A gasketed hatch on a small workboat is held down by M5 × 12 screws of 316 stainless steel, and each screw needs a fixed thread that lets no water into the hull. Measured up from the underside of a 3 mm metal frame, there follow the 2.8 mm plastic deck with a 10 mm hole, a sponge gasket that must finish 3.4 mm thick however hard the screw is turned, and the lid, 2.6 mm of ASA with a 6 mm hole for each screw; the frame's hole may have any shape within a 13 mm circle, and the space below it is free for 20 mm. Crews open the hatch daily in brackish water and may put 4 N m on a screw, and 1,350 of these threads are needed a year.

Three jobs meet here: hold a thread, stop the lid at the right height, and stay dry. The boss is turned from 316 bar, which stands brackish water. The screws are 316 too, and such threads gall and seize on each other, so for daily use they go in with anti-seize paste, renewed whenever they run dry.

A 14 mm foot bears under the frame and takes the screw's pull. Above it a hexagon, 11 mm across flats and 2.8 mm high, sits in a matching hole in the 3 mm frame, so metal resists the 4 N m and the glue only seals. The 9.9 mm shank passes the deck's hole and ends 3.4 mm above the deck. The lid must land on that end through steel sleeves, which it does not have yet; only with them is the gasket's squeeze fixed however hard the screw is turned.

Bare plastic does not stand 4 N m. With paste on the thread the screw pulls with about 4 / (0.15 × 0.005) = 5,300 N, and without a sleeve the boss's end meets only 40 mm² of lid round the 6 mm hole. That is some 130 MPa on ASA that yields at about 45, so the lid is crushed and the gasket closes past 3.4 mm. The lid's designer is therefore asked to open its holes to 9 mm and glue in 316 sleeves with a 6 mm bore, 2.6 mm long under a flange 12 mm across and 1 mm thick. The sleeves then land on the bosses, at about 150 MPa, which 316 bears. Inside its chamfer the boss's end is 9.3 mm across, so it carries the whole end of the sleeve. Until the lid has its sleeves, the hatch misses its 3.4 mm at 4 N m. The model below holds only the boss.

The M5 thread is 11 mm deep; the screw passes the sleeve and its flange and reaches 12 − 2.6 − 1 = 8.4 mm into it. The drilling stops with nearly 3 mm of solid steel left in the foot, so no water can follow the thread.

The part in build123d (millimetres):

```python
"""Hatch boss. z = 0 is the underside of its foot, 8 mm below the underside of the frame; z points up."""

import math
from build123d import *

deck_wall = 2.8
frame_t = 3
gasket_gap = 3.4
boss_d = 9.9
boss_foot = (14, 8)
boss_thread = 11
boss_key = (11, 2.8)
boss_long = boss_foot[1] + frame_t + deck_wall + gasket_gap


def tan(degrees):
    return math.tan(math.radians(degrees))


def half_section(*points):
    """Half the section of a round piece, as (radius, z)."""
    with BuildSketch(Plane.XZ) as sketch:
        Polygon(*points, align=None)
    return sketch.sketch


def hexagon(across_flats, z=0):
    with BuildSketch(Plane.XY.offset(z)) as sketch:
        RegularPolygon(across_flats / 2, 6, major_radius=False)
    return sketch.sketch


d = boss_d
foot = boss_foot
key = boss_key
long = boss_long
screw = 5
core = 4.2
thread_long = boss_thread

r, (foot_d, foot_high), thread_end = d / 2, foot, long - thread_long
with BuildPart() as piece:
    revolve(half_section((0, 0), (foot_d / 2 - 0.4, 0), (foot_d / 2, 0.4), (foot_d / 2, foot_high), (r, foot_high), (r, long - 0.3), (r - 0.3, long), (0, long)), Axis.Z)
    extrude(hexagon(key[0], foot_high), amount=key[1])
    revolve(half_section((0, long), (screw / 2, long), (screw / 2, thread_end), (core / 2, thread_end), (core / 2, thread_end - 2.5), (0, thread_end - 2.5 - core / 2 * tan(20))), Axis.Z, mode=Mode.SUBTRACT)

result = piece.part
```
